- Job: close a servo's gear room, hold the upper shaft bearings and carry the servo in its chassis.
- Datum: middle of the servo's underside, z up, y toward the output.
- Chassis: mounting face z = 27; four rubbers in 4.9 mm holes at 48 x 9.8 mm.
- Middle case: 18.6 x 38.6 mm at z = 23.6; its lips rise 2.7 mm, 16.34 x 36.34 mm over their outsides.
- Bronze bushing at y = 9.7: 9.3 mm over its knurl, z = 33.2 to 36.0, carrying 50 N; a 5.9 mm shaft passes through, its spline for the horn starting at z = 37.4.
- Pins, tops z = 34.0: 1.5 mm at y = -0.9, 1.2 mm at y = -9.9.
- Gears: 15.9 mm wheel at y = 9.7 up to z = 29.4; 14.4 mm wheel at y = -0.9 up to z = 32.8, its middle 10 mm sunk to 31.7; 5.3 mm pinion at y = -9.9 up to z = 32.8, above its own 15.4 mm wheel, which ends at z = 25.2.
- Output lug: 2 mm wide, 6.5 mm reach, top z = 31.35; stop it 98 degrees each side of +y against 0.35 N m.
- Case screws: 2 mm, x = ±7.2, y = ±17.2, tips z = 29.8.
- Label: 13.8 x 9.4 mm.
- Dry to humid air.
- 100,000 a year.

The rod's side pull passes from the bushing through this cover to the chassis, so boss and mounting ears belong in one piece. It is injection moulded in glass-filled PBT, which is stiff and steady in damp air.

- The bushing seat is 9.2 mm, so the knurl bites 0.05 mm a side. Four buttresses brace the 12.2 mm boss around it.
- The ears are 2 mm thick, each with a rib on its middle prong. Slots open the holes to the tips.
- Only the gears that stand high get a raised hump; apart from the shaft boss and its buttresses, the rest of the roof stays at or below z = 32.8.
- The centre pin's boss reaches down into the third gear's recess, which gives the pin 1.75 mm of bearing.
- Two 2.2 mm stops meet the lug at about 5.5 mm radius: 0.35 N m / 5.5 mm = 64 N.
- Screws form their own threads in 1.7 mm pilots, so no inserts are needed.
- Walls draft both ways from the ears' underside, where the mould parts.

CAD program (FreeCAD, mm):

```python
"""Top cover."""

import math

import FreeCAD as App
import Part
from FreeCAD import Vector

OUTPUT_Y = 9.7
LAST_CENTRES = 10.6
FIRST_CENTRES = 9.0
CENTRE_Y = OUTPUT_Y - LAST_CENTRES
MOTOR_Y = CENTRE_Y - FIRST_CENTRES
TRAVEL, OVERTRAVEL = 90, 8  # the controller's range to each side of the middle, and from there to the hard stop
CASE_W, CASE_L, CASE_R = 18.6, 38.6, 1.5
WALL, ROOF = 1.1, 1.1
DRAFT = 0.5
LEAD_IN, EDGE, INSIDE_R = 0.3, 0.2, 0.3
TOP_SEAM_Z = 23.6
SCREW_X, SCREW_Y = 7.2, 17.2
POST_R = 2.0
EAR_Z, EAR_TOP_Z, EAR_SPAN, EAR_R = 27.0, 29.0, 54.6, 1.8
MOUNT_PITCH_X, MOUNT_PITCH_Y, MOUNT_D, MOUNT_SLOT = 9.8, 48.0, 4.9, 3.8  # standard servo mounting pattern
EAR_RIB_T, EAR_RIB_ROOT, EAR_RIB_TIP = 1.1, 2.1, 0.7
LEDGE_Z, LEDGE_W, PLATE_Z = 32.4, 0.4, 32.8
HUMP_Z, HUMP_R, HUMP_LEAN, HUMP_EDGE_R = 35.0, 8.7, 0.2, 0.25
HUMP_W, HUMP_FOOT_Y, HUMP_BROW_Y, HUMP_CORNER_R = 15.8, -18.3, -14.3, 1.0
LABEL_W = 13.8
LABEL_L = 9.4
LABEL_R = 1.2
LABEL_Y = -8.6
LABEL_GAP = 0.15
BOSS_D, BOSS_Z, BOSS_EDGE_R = 12.2, 37.1, 0.7
COLLAR_D, COLLAR_Z, SHAFT_HOLE_D = 7.8, 37.4, 6.3
BUTTRESS_T, BUTTRESS_REACH, BUTTRESS_TOP_Z, BUTTRESS_STEP = 1.2, 8.6, 36.2, 65
HUMP_BUTTRESS_REACH = 6.7
CEILING_Z, HUMP_CEILING_Z = PLATE_Z - ROOF, HUMP_Z - ROOF
PILOT_D, PILOT_END_Z = 1.7, 31.5  # for thread-forming screws of 2 mm in a glass-filled grade
PIN_BOSS_D, SHORT_PIN_BOSS_D, PIN_SOCKET_END_Z = 3.8, 3.0, 34.25  # the short pin's boss stands clear of the third gear's tips
STOP_T, STOP_REACH = 2.2, (4.5, 9.0)
PAD_Z = 22.05
GEAR_GAP = 0.4  # between overlapping wheels; their end floats take half of it at most
END_PLAY, HEAD_PLAY = 0.05, 0.1  # under each gear, and between the top gears and the cover
FACE_1, FACE_2, FACE_3, FACE_4 = 1.0, 1.7, 3.0, 3.8
WHEEL_1_Z = PAD_Z + END_PLAY
WHEEL_2_Z = WHEEL_1_Z + FACE_1 + GEAR_GAP
WHEEL_4_Z = WHEEL_2_Z + FACE_2 + GEAR_GAP
WHEEL_3_Z = WHEEL_4_Z + FACE_4 + GEAR_GAP
GEAR_TOP_Z = WHEEL_3_Z + FACE_3
WEB_RECESS = 1.1
WEB_Z = GEAR_TOP_Z - WEB_RECESS
CENTRE_PIN_D = 1.5
SHORT_PIN_D = 1.2
PIN_PUSH_PLAY = 0.01
LUG_T = 2.0
BUSH_SEAT_D = 9.2
BUSH_L = 2.8
BUSH_Z = BOSS_Z - ROOF - BUSH_L
CORNERS = [(sx * SCREW_X, sy * SCREW_Y) for sx in (1, -1) for sy in (1, -1)]
UP = Vector(0, 0, 1)


def rounded_rectangle(width, length, radius, centre):
    """A level wire about its centre."""
    x, y = width / 2, length / 2
    a, b = x - radius, y - radius

    def line(x0, y0, x1, y1):
        return Part.makeLine(centre + Vector(x0, y0, 0), centre + Vector(x1, y1, 0))

    def corner(cx, cy, start):
        return Part.makeCircle(radius, centre + Vector(cx, cy, 0), UP, start, start + 90)

    return Part.Wire([
        line(x, -b, x, b), corner(a, b, 0),
        line(a, y, -a, y), corner(-a, b, 90),
        line(-x, b, -x, -b), corner(-a, -b, 180),
        line(-a, -y, a, -y), corner(a, -b, 270),
    ])


def drafted_block(width, length, radius, z0, z1, x=0.0, y=0.0):
    """A block with rounded corners, narrowing from z0 to z1."""
    inset = abs(z1 - z0) * math.tan(math.radians(DRAFT))
    return Part.makeLoft([
        rounded_rectangle(width, length, radius, Vector(x, y, z0)),
        rounded_rectangle(width - 2 * inset, length - 2 * inset, radius - inset, Vector(x, y, z1)),
    ], True, True)


def round_top(shape, z, radius):
    """Fillet all edges that lie at the level z."""
    return shape.makeFillet(radius, [e for e in shape.Edges if abs(e.CenterOfMass.z - z) < 1e-4])


def room(inset, z0, z1, post_r=POST_R):
    """The inside of the cover, between its walls and screw posts, narrowing from z0 to z1 and rounded at the top."""
    narrowing = (z1 - z0) * math.tan(math.radians(DRAFT))
    sections = []
    for z, gap in ((z0, inset), (z1, inset + narrowing)):
        x, y = CASE_W / 2 - gap, CASE_L / 2 - gap
        sections.append(Part.makePolygon([
            Vector(-x, -y, z), Vector(x, -y, z), Vector(x, y, z), Vector(-x, y, z), Vector(-x, -y, z)]))
    space = Part.makeLoft(sections, True, True)
    # Four blocks that fill the corners, each rounded about its case screw
    radius = post_r + narrowing
    for x, y in CORNERS:
        block_x = x + math.copysign(radius, x)
        block_y = y + math.copysign(radius, y)
        space = space.cut(drafted_block(4 * radius, 4 * radius, radius, z1, z0, block_x, block_y))
    return round_top(space, z1, INSIDE_R)


def lead_in(diameter, position, size=LEAD_IN):
    """A cone that chamfers a hole's mouth at the position, the hole running up."""
    return Part.makeCone(diameter / 2 + size, diameter / 2, size, position)


def hump(inset, z0, z1):
    """The housing over the gears: round over the third gear, straight and sloping over the second."""
    slope = (HUMP_BROW_Y - HUMP_FOOT_Y) / (HUMP_Z - PLATE_Z)
    drum = Part.makeCone(HUMP_R - inset, HUMP_R - inset - HUMP_LEAN, z1 - z0, Vector(0, CENTRE_Y, z0))
    drum.rotate(Vector(0, CENTRE_Y, z0), UP, 90)
    drum = round_top(drum, z1, HUMP_EDGE_R)
    sections = []
    for z, lean, end_y in ((z0, 0, HUMP_FOOT_Y), (z1, HUMP_LEAN, HUMP_BROW_Y)):
        end_y += inset / slope
        sections.append(rounded_rectangle(
            HUMP_W - 2 * (inset + lean), CENTRE_Y - end_y, HUMP_CORNER_R, Vector(0, (end_y + CENTRE_Y) / 2, z)))
    straight = round_top(Part.makeLoft(sections, True, True), z1, HUMP_EDGE_R)
    return straight.fuse(drum).removeSplitter()


outer_hump = hump(0, PLATE_Z, HUMP_Z)
inner_hump = hump(ROOF, CEILING_Z, HUMP_CEILING_Z).common(room(WALL, CEILING_Z, HUMP_Z, POST_R + 2 * INSIDE_R))
inside = room(WALL, TOP_SEAM_Z, CEILING_Z)

# Walls, drafted both ways from the underside of the ears, and the raised plate inside the ledge
part = round_top(drafted_block(CASE_W, CASE_L, CASE_R, EAR_Z, LEDGE_Z), LEDGE_Z, EDGE)
part = part.fuse(drafted_block(CASE_W, CASE_L, CASE_R, EAR_Z, TOP_SEAM_Z)).removeSplitter()
plate = Part.Face(rounded_rectangle(
    CASE_W - 2 * LEDGE_W, CASE_L - 2 * LEDGE_W, CASE_R - LEDGE_W, Vector(0, 0, LEDGE_Z)))
plate = round_top(plate.extrude(Vector(0, 0, PLATE_Z - LEDGE_Z)), PLATE_Z, EDGE)
part = part.fuse(plate).removeSplitter()

# Ears with four slotted holes, and a rib on each middle prong
ears = drafted_block(CASE_W, EAR_SPAN, EAR_R, EAR_Z, EAR_TOP_Z)
ear_t = EAR_TOP_Z - EAR_Z
slot_l = EAR_SPAN - MOUNT_PITCH_Y
for sx in (1, -1):
    for sy in (1, -1):
        x, y = sx * MOUNT_PITCH_X / 2, sy * MOUNT_PITCH_Y / 2
        hole = Part.makeCylinder(MOUNT_D / 2, ear_t, Vector(x, y, EAR_Z))
        slot = Part.makeBox(
            MOUNT_SLOT, slot_l, ear_t, Vector(x - MOUNT_SLOT / 2, sy * EAR_SPAN / 2 - slot_l / 2, EAR_Z))
        ears = ears.cut(hole.fuse(slot))
part = part.fuse(ears).removeSplitter()
root_y, tip_y = CASE_L / 2 - WALL / 2, EAR_SPAN / 2 - 0.1
for side in (1, -1):
    profile = [
        (root_y, EAR_TOP_Z), (tip_y, EAR_TOP_Z), (tip_y, EAR_TOP_Z + EAR_RIB_TIP),
        (root_y, EAR_TOP_Z + EAR_RIB_ROOT), (root_y, EAR_TOP_Z)]
    rib = Part.Face(Part.makePolygon([Vector(-EAR_RIB_T / 2, side * y, z) for y, z in profile]))
    part = part.fuse(rib.extrude(Vector(EAR_RIB_T, 0, 0)))
part = part.removeSplitter()

# Gear hump with the label's recess
part = part.fuse(outer_hump).removeSplitter()
recess = Part.Face(rounded_rectangle(
    LABEL_W + 2 * LABEL_GAP, LABEL_L + 2 * LABEL_GAP, LABEL_R + LABEL_GAP, Vector(0, LABEL_Y, HUMP_Z)))
part = part.cut(recess.extrude(Vector(0, 0, -LABEL_GAP)))

# Shaft boss with its collar, three buttresses on the plate and a small one on the hump
boss_h = BOSS_Z - PLATE_Z
boss = Part.makeCone(
    BOSS_D / 2, BOSS_D / 2 - boss_h * math.tan(math.radians(2)), boss_h, Vector(0, OUTPUT_Y, PLATE_Z))
part = part.fuse(round_top(boss, BOSS_Z, BOSS_EDGE_R)).removeSplitter()
collar = Part.makeCylinder(COLLAR_D / 2, COLLAR_Z - BOSS_Z, Vector(0, OUTPUT_Y, BOSS_Z))
part = part.fuse(round_top(collar, COLLAR_Z, EDGE)).removeSplitter()
buttresses = [(90 + k * BUTTRESS_STEP, BUTTRESS_REACH, PLATE_Z) for k in (-1, 0, 1)] + [(-90, HUMP_BUTTRESS_REACH, HUMP_Z)]
heel = BOSS_D / 2 - 0.3
for angle, reach, foot_z in buttresses:
    profile = [(heel, foot_z), (reach, foot_z), (heel, BUTTRESS_TOP_Z), (heel, foot_z)]
    face = Part.Face(Part.makePolygon([Vector(x, -BUTTRESS_T / 2, z) for x, z in profile]))
    buttress = face.extrude(Vector(0, BUTTRESS_T, 0))
    buttress.rotate(Vector(0, 0, 0), UP, angle)
    buttress.translate(Vector(0, OUTPUT_Y, 0))
    part = part.fuse(buttress)
part = part.removeSplitter()

# Gear room, bushing seat and shaft hole
part = part.cut(inside)
part = part.cut(inner_hump)
seat = Vector(0, OUTPUT_Y, CEILING_Z)
part = part.cut(Part.makeCylinder(BUSH_SEAT_D / 2, BUSH_Z + BUSH_L - CEILING_Z, seat))
part = part.cut(Part.makeCylinder(SHAFT_HOLE_D / 2, COLLAR_Z - CEILING_Z, seat))
part = part.cut(lead_in(BUSH_SEAT_D, seat)).removeSplitter()

# Two stops for the output gear's lug
for side in (1, -1):
    stop = Part.makeBox(
        STOP_T, STOP_REACH[1] - STOP_REACH[0], CEILING_Z + LEAD_IN - WHEEL_3_Z,
        Vector(-side * (LUG_T + STOP_T) / 2 - STOP_T / 2, STOP_REACH[0], WHEEL_3_Z))
    stop.rotate(Vector(0, 0, 0), UP, side * (TRAVEL + OVERTRAVEL))
    stop.translate(Vector(0, OUTPUT_Y, 0))
    part = part.fuse(stop)
part = part.removeSplitter()

# Sockets for the two gear pins, the centre one reaching down into the recess over the third gear's web, and pilots for the case screws
for y, gear_z, boss_d, pin_d, mouth in (
    (CENTRE_Y, WEB_Z, PIN_BOSS_D, CENTRE_PIN_D, LEAD_IN),
    (MOTOR_Y, GEAR_TOP_Z, SHORT_PIN_BOSS_D, SHORT_PIN_D, EDGE),
):
    mouth_z = gear_z + HEAD_PLAY
    socket_d = pin_d + PIN_PUSH_PLAY
    position = Vector(0, y, mouth_z)
    part = part.fuse(Part.makeCylinder(boss_d / 2, HUMP_CEILING_Z - mouth_z, position)).removeSplitter()
    part = part.cut(Part.makeCylinder(socket_d / 2, PIN_SOCKET_END_Z - mouth_z, position))
    part = part.cut(lead_in(socket_d, position, mouth))
for x, y in CORNERS:
    position = Vector(x, y, TOP_SEAM_Z)
    part = part.cut(Part.makeCylinder(PILOT_D / 2, PILOT_END_Z - TOP_SEAM_Z, position))
    part = part.cut(lead_in(PILOT_D, position))

result = part.removeSplitter()
Part.show(result)
```
